- What it does: it is the journal on which a wheel-carrying arm of a serving robot swings about 4 degrees each way, unlubricated, close to wet floors.
- Datum: its inboard end, which meets a washer of 24 × 2 mm.
- It turns in two plastic bushes of 16 mm bore. Their 24 mm flanges are 40.1 apart over their outer faces and need a little end play.
- The arm is a 4.76 mm steel plate with a 12 mm hole; its near face is 42.39 from the datum.
- One M8 bolt passes through everything and must clamp washer, journal and arm together while the bushes stay free. Its nut, on the arm's far face, has a flange of 17.9 mm that spans the 12 mm hole; a plain M8 nut is too small for that.
- Worst load: 295 N on the outer bush, with shocks when the castor meets a door sill.
- Quantity: 4,000 a year.

Every surface is round about one axis, so it is turned from bar in one setting. I choose stainless 303 because it cuts freely and gives the plastic bushes a smooth journal that resists rust beside mop water.

The journal is 15.96 mm across, which leaves 0.04 in the bushes, and 40.3 long, 0.2 more than the flanges span. So the bolt can be fully tightened and the arm still swings.

A collar of 24 mm fills the remaining 2.09 mm to the arm, gives it a broad seat and bears on the flange. Beyond it a pilot of 11.96 mm centres the arm, so the bolt doesn't have to. The pilot is 4.4 long, shorter than the plate is thick, and the nut therefore presses on the plate. An 8.5 mm bore passes the bolt, and the rims of both ends have 0.5 mm chamfers.

The model, in build123d:

```python
"""Pivot sleeve. A bolt clamps it to the rocker, and it turns in the block's bushes, between its collar and a washer."""

from build123d import *

PLATE_T = 4.76
CLEAR = {3: 3.4, 4: 4.5, 5: 5.5, 6: 6.6, 8: 8.5}  # clearance holes by thread
LEAD_IN = 0.5
ROCKER_X = 136
BLOCK_X = 109
BLOCK_W = 38.1
BUSH_BORE = 16
BUSH_FLANGE = 24
BUSH_T = 1
SLEEVE_PLAY, END_PLAY, PILOT_D, PILOT_L, PILOT_PLAY = 0.04, 0.2, 12, 4.4, 0.04
LOW = (Align.CENTER, Align.CENTER, Align.MIN)
ROCKER_IN = ROCKER_X - PLATE_T
JOURNAL_L = BLOCK_W + 2 * BUSH_T + END_PLAY
SLEEVE_X = BLOCK_X - JOURNAL_L / 2
COLLAR_TOP = ROCKER_IN - SLEEVE_X
SLEEVE_L = COLLAR_TOP + PILOT_L

with BuildPart() as sleeve:
    Cylinder((BUSH_BORE - SLEEVE_PLAY) / 2, JOURNAL_L, align=LOW)
    with Locations((0, 0, JOURNAL_L)):
        Cylinder(BUSH_FLANGE / 2, COLLAR_TOP - JOURNAL_L, align=LOW)
    Cylinder((PILOT_D - PILOT_PLAY) / 2, SLEEVE_L, align=LOW)
    rims = sleeve.edges().filter_by(GeomType.CIRCLE).group_by(Axis.Z)
    chamfer(rims[0] + rims[-1], LEAD_IN)
    Hole(CLEAR[8] / 2)

result = sleeve.part
```
